Behind a robot's pedestal a sheet-metal connector box must come off for service, so a fixed part is needed that carries the box and a battery board. Measured across from the centre line and up from the floor, it bolts to M5 threads at ±58 and heights 36 and 156 mm on a 146 mm wide pad, and leaves free a 104 × 58 mm cable window centred at 66. Four washers, 1 mm thick, stand between the part and the pad and leave room for a foam gasket. The box slides over it from the rear: it is 142 mm wide inside, runs from 23 to 169 mm in height, and is held by M5 screws through its sides at heights 31 and 141, 11 mm behind the part's mounting plane. The board has M3 holes at ±45 and at 109 and 157, and an M4 earth stud is needed beside the window. Yearly need: 300, for indoor use.

One folded channel does all of this: its back bolts to the pad and its two legs offer threads to the box's side screws. It is laser-cut and folded from 3 mm DC01, then zinc plated.

The channel is 141.4 mm wide, 0.6 mm less than the box. Folding holds each of the two widths to about ±0.3 mm, so with only 0.1 mm between them many boxes would jam. With 0.6 mm the gap is 0 to 1.2 mm, which the screws can draw in. The channel is 143.2 mm high, which leaves 2 mm at the top and 0.8 mm at the bottom.

The legs are 22 mm deep, with the nut holes halfway, at 11 mm. The bend ends 5 mm from the back, so an 8.7 mm clinch nut still sits on flat sheet. The nut holes begin only 2.8 mm beyond the bend, and folding would pull them oval, so they are laser-cut at Ø5 and drilled to Ø6.4 after it. The nuts' thread is about 3 mm long, no longer than one tapped in the sheet, but it is hardened and so lasts when the box comes off often.

The smaller gap at the bottom is for the lower nuts. An M5 clinch nut needs about 7.1 mm from its middle to the sheet's edge, or the edge bulges and the nut holds badly. With 2 mm free at the bottom too, the lower nuts would have only 6 mm. The channel therefore reaches down to a height of 23.8 mm, which gives them 7.2 mm.

Ø4.2 holes take the board's standoffs. The earth stud stands at 59 mm, between the window and the bend.

CAD program (build123d, mm):

```python
"""Box frame. x runs across from the centre line, y up from the floor, and z toward the rear from the frame's back."""

from math import radians, tan
from typing import NamedTuple
from build123d import *

THREAD = {2.5: 0.45, 3: 0.5, 4: 0.7, 5: 0.8, 6: 1, 8: 1.25, 10: 1.5, 14: 2}
TAP_DRILL = {2.5: 2.05, 3: 2.5, 4: 3.3, 5: 4.2, 6: 5, 8: 6.8, 10: 8.5, 14: 12}
CLEARANCE = {2.5: 2.9, 3: 3.4, 4: 4.5, 5: 5.5, 6: 6.6, 8: 9, 10: 11, 14: 15.5}
DRILL_POINT = tan(radians(20))


def on_x(x, way=1, y=0, z=0):
    return Plane((x, y, z), x_dir=(0, 1, 0), z_dir=(way, 0, 0))


def on_y(y, way=1, x=0, z=0):
    return Plane((x, y, z), x_dir=(1, 0, 0), z_dir=(0, way, 0))


def on_z(z, way=1, x=0, y=0):
    return Plane((x, y, z), x_dir=(1, 0, 0), z_dir=(0, 0, way))


def corners_of(a, b):
    return [(a, b), (-a, b), (-a, -b), (a, -b)]


class Holes(NamedTuple):
    """A pattern of holes that start on a face, whose z points out of the metal."""

    face: Plane
    points: list
    d: float
    depth: float
    kind: str = "plain"  # or "tapped", "reamed"
    blind: bool = False
    sink: tuple = (0, 0)  # counterbore: diameter, depth
    on_to: float = 0  # where the drill goes on beyond the thread, as a passage
    point: float = DRILL_POINT

    @property
    def drill(self):
        return TAP_DRILL[self.d] if self.kind == "tapped" else self.d

    @property
    def drilled(self):
        """Depth of the drill's full diameter."""
        spare = {"plain": 0, "tapped": 2 * THREAD.get(self.d, 0), "reamed": 1}[self.kind]
        return max(self.depth + spare * self.blind, self.on_to)

    @property
    def from_behind(self):
        """The same through holes, as seen from the face where they come out."""
        behind = Plane(self.face.origin - self.face.z_dir * self.depth, self.face.x_dir, -self.face.z_dir)
        return self._replace(face=behind, points=[(x, -y) for x, y in self.points], sink=(0, 0))

    def spot_faced(self, d, height=3):
        """With a flat seat cut into the skin round each hole."""
        return self._replace(face=self.face.offset(height), depth=self.depth + height, sink=(d, height))

    @property
    def seats(self):
        """Where the screws' heads bear."""
        return [self.face.location * Pos(x, y, -self.sink[1]) for x, y in self.points]


def clear(face, points, size, depth, sink=(0, 0)):
    return Holes(face, points, CLEARANCE[size], depth, sink=sink)


PAD_X = 137
PAD_W = 146
WINDOW, WINDOW_Z = (104, 58, 11), 66  # cable window: width, height, corner
FRAME_BOLTS = [(y, z) for y in (-58, 58) for z in (36, 156)]
BOX_T, FRAME_T, BEND_R = 2, 3, 2
FRAME_WASHER = (5.3, 10, 1)
BOX_FRONT = PAD_X + FRAME_WASHER[2]
BOX_BOLTS = [(149, 31), (149, 141)]  # distance behind the robot's upright axis, as PAD_X, and height
FRAME_TOP, FRAME_H = 167, 143.2  # the lower end lies 7.2 under the lower clinch nuts, which need 7.1
FRAME_LEG, FRAME_W = 22, PAD_W - 2 * BOX_T - 0.6  # folding holds the box's width and the frame's to 0.3 each way
CLINCH = {5: (6.4, 8.7, 2)}  # self-clinching nuts: hole, body, height
BOARD_Z = 133
BOARD_BOLTS = corners_of(45, 24)
STANDOFF = (4.2, 10)
EARTH_STUD = (4, 12)


def outline(points):
    """A face through the corners (x, y); a third number rounds that corner."""
    with BuildSketch() as sketch:
        Polygon(*[p[:2] for p in points], align=None)
        for x, y, radius in (p for p in points if len(p) == 3):
            fillet(sketch.vertices().sort_by_distance((x, y, 0))[0], radius)
    face = sketch.sketch.face()
    return face if face.normal_at().Z > 0 else -face


def oblong(width, height, corner, x=0, y=0):
    with BuildSketch() as sketch:
        with Locations((x, y)):
            RectangleRounded(width, height, corner)
    return sketch.sketch.face()


def prism(face, at, amount, mode=Mode.ADD):
    """Extrudes the face along the plane's normal."""
    extrude(at.location * face, abs(amount), at.z_dir * (1 if amount > 0 else -1), mode=mode)


def drill(*patterns):
    for holes in patterns:
        r, core, (sink, sunk) = holes.d / 2, holes.drill / 2, holes.sink
        section = [(0, 0)] + ([(sink / 2, 0), (sink / 2, -sunk), (r, -sunk)] if sunk else [(r, 0)])
        if holes.blind:
            step = [(r, -holes.depth), (core, -holes.depth)] if holes.kind == "tapped" else []
            section += step + [(core, -holes.drilled), (0, -holes.drilled - core * holes.point)]
        else:
            section += [(r, -holes.depth), (0, -holes.depth)]
        tool = Solid.revolve(Plane.XZ.location * outline(section), 360, Axis.Z)
        add([holes.face.location * Pos(x, y) * tool for x, y in holes.points], mode=Mode.SUBTRACT)


def channel(width, leg, t):
    """The section of a sheet with both edges folded up."""
    w = width / 2
    return outline([(-w, leg), (-w, 0, BEND_R + t), (w, 0, BEND_R + t), (w, leg), (w - t, leg), (w - t, t, BEND_R), (t - w, t, BEND_R), (t - w, leg)])


FRAME_HOLES = clear(on_z(FRAME_T), FRAME_BOLTS, 5, FRAME_T)
FRAME_STUDS = Holes(on_z(FRAME_T, 1, 0, BOARD_Z), BOARD_BOLTS, STANDOFF[0], FRAME_T)
FRAME_EARTH = Holes(on_z(FRAME_T), [(-59, WINDOW_Z)], EARTH_STUD[0], FRAME_T)
FRAME_NUT_HOLES = [Holes(on_x(way * FRAME_W / 2, way), [(z, way * (x - BOX_FRONT)) for x, z in BOX_BOLTS], CLINCH[5][0], FRAME_T) for way in (-1, 1)]

with BuildPart() as frame:
    prism(channel(FRAME_W, FRAME_LEG, FRAME_T), on_y(FRAME_TOP, -1), FRAME_H)
    prism(oblong(*WINDOW, 0, WINDOW_Z), Plane.XY, FRAME_T, Mode.SUBTRACT)
    drill(FRAME_HOLES, FRAME_STUDS, FRAME_EARTH, *FRAME_NUT_HOLES)

result = frame.part
```
